- Lies on each end face of a servo motor's stator, insulates it and shapes the coils where they turn round the teeth.
- Datum: the stack's end face, z = 0, on the motor axis.
- Stack: twelve teeth 5.1 mm wide; slots open to the bore, with their floor at radius 33.6. Slot liners stand 1.2 mm out of the stack.
- Coils: one to a tooth, 0.63 mm wire under tension, between radius 24.2 and 32.4. The bundle is 2.7 mm thick at the inner end and 4.9 mm at the outer.
- Wire ends must rise along the axis, at radius 25 to 31.6, into the ring for the connecting wires; resin must flow in.
- Housing bore: radius 36.5. The rotor's space begins at radius 21.2.
- Screw heads stand at z = 11 at one end.
- At the other end a ring for the connecting wires stands on the part and is keyed to it.
- Up to 150 °C; 40,000 a year.

Winding tension, 150 °C and thin walls lead me to PPS-GF40, injection-moulded. It pulls straight off a two-plate mould.

A 1.2 mm plate repeats the slots, so the liners end flush with it. On each tooth a saddle rises to 3.2 mm with its edges rounded to 1.9 mm; the wire bends over that and not over the stack's edge.

The coil's top is at about 5.9 mm near the bore and 8.1 mm outside. A lip 8 mm high on each tooth keeps the turns out of the rotor's space. A ring wall 10 mm high backs them at radius 34.3 and ends 1 mm below the screw heads.

Twelve notches in the wall, about 3 mm wide, pass the resin, and they can key the ring above. The wire ends rise between the lips and the wall; they must stay out of the notches, which lead to the bare housing. The wall's outside is at 36.1, with a flat at 35.7 for the gate. The gate's stub then clears the bore by up to 0.8 mm.

The part in CadQuery (millimetres):

```python
"""Coil former."""

import math
import cadquery as cq

STATOR_D = 74
SLOTS = 12
STATOR_BORE = 42.4
TOOTH_W, SLOT_FLOOR, SLOT_MOUTH, TIP_H, WEDGE_H, SLOT_R = 5.1, 33.6, 2, 1.7, 0.7, 0.9
FORMER_T, SADDLE_H, SADDLE_R, FORMER_H, LIP_H = 1.2, 3.2, 2, 10, 8
FORMER_WALL, FORMER_LIP, LIP_W = (34.3, 36.1), (21.5, 23), 8
GATE_FLAT = 35.7  # on the former's rim, so that the gate's vestige clears the housing's bore


def polar(radius, angle):
    return radius * math.cos(math.radians(angle)), radius * math.sin(math.radians(angle))


def slope(length, angle):
    return length * math.tan(math.radians(angle))


def polygon(points):
    """A sketch through corners (x, y) or (x, y, corner radius)."""
    shape = cq.Sketch().polygon([p[:2] for p in points + points[:1]])
    for x, y, radius in (p for p in points if len(p) == 3):
        shape = shape.reset().vertices(cq.selectors.NearestToPointSelector((x, y, 0))).fillet(radius)
    return shape.reset()


def profile(points):
    """A half section (radius, z), revolved about z."""
    return cq.Workplane("XZ").polyline(points).close().revolve(360, (0, 0, 0), (0, 1, 0))


def both_sides(half):
    """An outline from its right half."""
    return half + [(-p[0], *p[1:]) for p in reversed(half)]


def sector(inner, outer, angle, direction, height, taper):
    """A sector of a ring that stands on the former's floor, with draft on all its sides."""
    top, draft = FORMER_T + height, slope(height, taper)
    ring = profile([(inner, FORMER_T), (outer, FORMER_T), (outer - draft, top), (inner + draft, top)])
    wedge = (
        cq.Workplane("XY", origin=(0, 0, FORMER_T))
        .polyline([(0, 0), polar(2 * outer, direction - angle / 2), polar(2 * outer, direction + angle / 2)])
        .close()
        .extrude(height, taper=taper)
    )
    return ring.intersect(wedge)


def around(body, start=0):
    """Copies of a body about z, one per slot."""
    return (
        cq.Workplane("XY")
        .polarArray(0, start, 360, SLOTS)
        .eachpoint(lambda loc: body.val().moved(loc))
    )


SLOT_PITCH = 360 / SLOTS


def slot_half_width(depth):
    """Half the slot's width at this distance from the axis; the teeth have parallel flanks."""
    return slope(depth, SLOT_PITCH / 2) - TOOTH_W / 2 / math.cos(math.radians(SLOT_PITCH / 2))


TIP_AT = STATOR_BORE / 2 + TIP_H
WEDGE_AT = TIP_AT + WEDGE_H
SLOT_SIDE = [(SLOT_MOUTH / 2, STATOR_BORE / 2 - 1), (SLOT_MOUTH / 2, TIP_AT, 0.3), (slot_half_width(WEDGE_AT), WEDGE_AT, SLOT_R), (slot_half_width(SLOT_FLOOR), SLOT_FLOOR, SLOT_R)]


def make_coil_former():
    former = cq.Workplane("XY").circle(FORMER_WALL[1]).circle(FORMER_LIP[0]).extrude(FORMER_T)
    wall = profile([(FORMER_WALL[0], FORMER_T), (FORMER_WALL[1], FORMER_T), (FORMER_WALL[1] - 0.2, FORMER_H), (FORMER_WALL[0] + 0.2, FORMER_H)])
    flat = (
        cq.Workplane("XZ")
        .polyline([(GATE_FLAT, 0), (GATE_FLAT, FORMER_T), (GATE_FLAT - 0.15, FORMER_H), (STATOR_D / 2, FORMER_H), (STATOR_D / 2, 0)])
        .close()
        .extrude(LIP_W, both=True)
    )
    former = former.union(wall).cut(flat)

    # the saddle that the coil is wound over, and the lip that keeps it out of the bore
    saddle = (
        cq.Workplane("XZ", origin=(0, FORMER_LIP[1] - 0.6, 0))
        .placeSketch(polygon(both_sides([(TOOTH_W / 2, FORMER_T), (TOOTH_W / 2 - 0.05, SADDLE_H, SADDLE_R - 0.1)])))
        .extrude(-(FORMER_WALL[0] - FORMER_LIP[1] + 1.2))
    )
    lip = sector(*FORMER_LIP, math.degrees(LIP_W / FORMER_LIP[0]), 90, LIP_H - FORMER_T, 1.5)
    former = former.union(around(saddle.union(lip)))

    slot = cq.Workplane("XY").placeSketch(polygon(both_sides(SLOT_SIDE))).extrude(FORMER_T)
    former = former.cut(around(slot, SLOT_PITCH / 2))

    # notches for the resin and for the keys of the ring above
    notch = (
        cq.Workplane("XZ", origin=(0, SLOT_FLOOR, 0))
        .placeSketch(polygon(both_sides([(1.4, SADDLE_H, 1), (1.7, FORMER_H + 1)])))
        .extrude(-4)
    )
    return former.cut(around(notch, SLOT_PITCH / 2))


result = make_coil_former()
```
